In a drone's wing box, a 120 mm tubular spar is held at two places 167 mm apart. This part is the outer support. The duct at the spar's end lifts with 3,800 N, 2,972 mm from the inner support, so the spar pushes up here with 68 kN.

From the spar's axis, the box's fore and aft webs stand at 147.25 mm to each side and reach from 195 below to 140 above. Four square tubes of 25 mm run through the corners, centred 134.75 to each side, at 127.5 above and 182.5 below. A 90 mm actuator is put in and taken out through this part, 120 below the axis, and must not touch. The webs and tubes are weldable aluminium. Yearly need: 96.

The 68 kN has to pass from the spar into two webs, so the part is a flat plate that fills the box, 294.5 x 335 mm, and is welded in. At 8 mm thick it bears on the spar with 68,000 / (120 x 8) = 71 MPa. 6061-T6 plate suits that and welds to its neighbours.

The spar's hole is 120.3 mm, so the finished spar slides in after welding. The actuator's hole is 94 mm, which leaves 2 mm all round and 12.9 mm of plate between the two large holes. Corner notches of 25.3 mm take the tubes. Six round holes save weight at the sides. Through them 167 mm of height is left, and half the load shears it at 34,000 / (167 x 8) = 25 MPa. Every feature is a through cut, so a laser makes the whole outline.

The part in FreeCAD (millimetres):

```python
"""Outer box plate."""

import FreeCAD as App
import Part
from FreeCAD import Vector

SPAR_D = 120
OUTER_PLATE = 8
BOX_WEB = 2
BOX_HALF = 150
BOX_SPAN = (-195, 140)
MODULE = 3
WHEEL_TEETH = 60
PINION_TEETH = 20
GEAR_CENTRES = MODULE * (WHEEL_TEETH + PINION_TEETH) / 2
TILT_DRIVE = (90, 150)
TUBE = 25
FRAME_THICK = 1.5
TUBE_PLAY = 0.15


def both(points):
    return [(hand * x, z) for x, z in points for hand in (1, -1)]


def long(run):
    return run[1] - run[0]


BOX_CAPS_Z = BOX_SPAN[0] + TUBE / 2, BOX_SPAN[1] - TUBE / 2
BOX_INSIDE = 2 * (BOX_HALF - BOX_WEB) - FRAME_THICK
thick = OUTER_PLATE
spar_hole = SPAR_D + 0.3
drive_hole = TILT_DRIVE[0] + 4

plate = Part.makeBox(BOX_INSIDE, long(BOX_SPAN), thick, Vector(-BOX_INSIDE / 2, BOX_SPAN[0], 0))

cuts = [
    Part.makeCylinder(spar_hole / 2, thick),
    Part.makeCylinder(drive_hole / 2, thick, Vector(0, -GEAR_CENTRES, 0)),
]
for x, y in both([(98, -125)]):
    cuts.append(Part.makeCylinder(32, thick, Vector(x, y, 0)))
for x, y in both([(105, -52), (98, 66)]):
    cuts.append(Part.makeCylinder(26, thick, Vector(x, y, 0)))

notch = TUBE + 2 * TUBE_PLAY
for x, y in both([((BOX_INSIDE - TUBE) / 2, z) for z in BOX_CAPS_Z]):
    cuts.append(Part.makeBox(notch, notch, thick, Vector(x - notch / 2, y - notch / 2, 0)))

result = plate.cut(cuts).removeSplitter()
Part.show(result)
```
